Driven axle stub of a hollow spherical wheel. Distances u run outward along the axle from the sphere's centre.

- Sphere: flat wall from u 47 to 50, bore 22, six M3 screws on a 28 mm circle from outside.
- Inside the sphere a separate shaft ends in a bearing 8 × 16 × 5, which this part holds from u 41 to 46. Parts swing past just inside u 41.
- Wheel bearing 20 × 32 × 7 from u 54 to 61, with 0.1 mm of float.
- Belt pulley from u 66.5 to 83.5, bore 14, with a 5 × 5 × 14 key and an M5 end screw with washer.
- Loads: 12 N m, and 500 N of belt pull at the pulley's middle.
- No water may enter the sphere here.
- 80 a year.

All the seats share one axis, so this is a turned part, in two chuckings. I choose 7075 for the key: 12 N m at 7 mm radius is 1,700 N on 9 × 3 mm of keyway, or 63 MPa.

The 36 mm flange lies inside the sphere, from u 41 to 47, and is tapped for the six screws. A 21.9 mm pilot centres it in the wall and ends at u 53.9 as the wheel bearing's shoulder. Then come the 20 mm journal and the 14 mm stub, whose step stops the pulley. The stub ends at u 83, 0.5 mm inside the pulley, so that the washer clamps the pulley and not the stub.

The inner bearing sits in the flange, in a bore that ends blind at u 49. The hub is solid between it and the end screw's thread, so no shaft seal is needed on this side. Water could still creep past the pilot and along the six threads, which run right through the flange: the flange's face and the six screws are bedded in sealant.

The part in OpenSCAD (millimetres):

```openscad
// Drive hub.

$fn = 96;
eps = 0.01;

PITCH = [[2.5, 0.45], [3, 0.5], [4, 0.7], [5, 0.8], [6, 1]];
B6804 = [20, 32, 7, 23.8];
B688 = [8, 16, 5, 10.6];
LEAD = 0.3;
SEAT_TIGHT = 0.012;
FLAT = 50;
FLAT_WALL = 3;
SHELL_BORE = 22;
HUB_CIRCLE = 28;
ROOM_U = FLAT - FLAT_WALL;
HUB_D = 36;
HUB_U = 41;
PLATE_U = 54;
PULLEY_U = 66.5;
END_FLOAT = 0.2;  // of the wheel between its two bearings, half of it at each
PILOT_D = SHELL_BORE - 0.1;
HUB_BORE = 13;
STUB_D = 14;
DRIVE_BELT_W = 15;
WHEEL_PULLEY_W = DRIVE_BELT_W + 2;
STUB_END = PULLEY_U + WHEEL_PULLEY_W - 0.5;
DRIVE_HUB_STEPS = [  // diameter, up to u
    [HUB_D, ROOM_U],
    [PILOT_D, PLATE_U - END_FLOAT / 2],
    [B6804[0], PULLEY_U],
    [STUB_D - 0.02, STUB_END]
];
DRIVE_HUB_BORES = [
    [B688[1] - SEAT_TIGHT, HUB_U + B688[2]],
    [HUB_BORE, HUB_U + B688[2] + 3]
];
WHEEL_KEY = [5, 14, 3, 2.3];
WHEEL_KEY_U = PULLEY_U + 8;
END_THREAD = 12;

// Whether the edge of step k towards its neighbour n stands out.
function proud(steps, k, n, way) =
    n < 0 || n >= len(steps) || (steps[n][0] - steps[k][0]) * way > 2.5 * LEAD;

// Corners [r, z] of a stepped shaft or bore, with a lead-in on every edge that stands out.
function stepped(start, steps, inside = false, blind = false) =
    let (way = inside ? 1 : -1, last = len(steps) - 1)
    [
        for (k = [0 : last])
            let (
                r = steps[k][0] / 2,
                low = k == 0 ? start : steps[k - 1][1],
                end = steps[k][1]
            )
            each concat(
                proud(steps, k, k - 1, way)
                    ? [[r + way * LEAD, low], [r, low + LEAD]]
                    : [[r, low]],
                proud(steps, k, k + 1, way) && !(blind && k == last)
                    ? [[r, end - LEAD], [r + way * LEAD, end]]
                    : [[r, end]]
            )
    ];

// The section between the Z axis and those corners [r, z], to revolve.
module half_section(corners) {
    polygon(concat(
        [[0, corners[0][1]]],
        corners,
        [[0, corners[len(corners) - 1][1]]]
    ));
}

function core_depth(d, depth) = depth + 3 * lookup(d, PITCH);

// A blind thread down from the origin, with the core hole below it.
module tapped(d, depth) {
    translate([0, 0, -depth])
        cylinder(d = d, h = depth + eps);
    translate([0, 0, -core_depth(d, depth)])
        cylinder(d = d - lookup(d, PITCH), h = core_depth(d, depth) + eps);
}

module hub_threads() {
    for (k = [0 : 5])
        rotate([0, 0, k * 60])
            translate([HUB_CIRCLE / 2, 0, HUB_U - eps])
                cylinder(r = 1.5, h = ROOM_U - HUB_U + 2 * eps);
}

// A keyway on the +Y side of a shaft along Z.
module keyseat(shaft, key, u) {
    translate([0, shaft / 2 - key[2], u])
        rotate([-90, 0, 0])
            linear_extrude(height = 5)
                hull()
                    for (side = [-1, 1])
                        translate([0, side * (key[1] - key[0]) / 2])
                            circle(d = key[0]);
}

module drive_hub() {
    bore = stepped(HUB_U, DRIVE_HUB_BORES, inside = true, blind = true);

    difference() {
        rotate_extrude()
            half_section(stepped(HUB_U, DRIVE_HUB_STEPS));
        rotate_extrude()
            half_section(concat([[bore[0][0], HUB_U - eps]], bore));
        hub_threads();
        keyseat(STUB_D, WHEEL_KEY, WHEEL_KEY_U);
        translate([0, 0, STUB_END])
            tapped(5, END_THREAD);
    }
}

drive_hub();
```
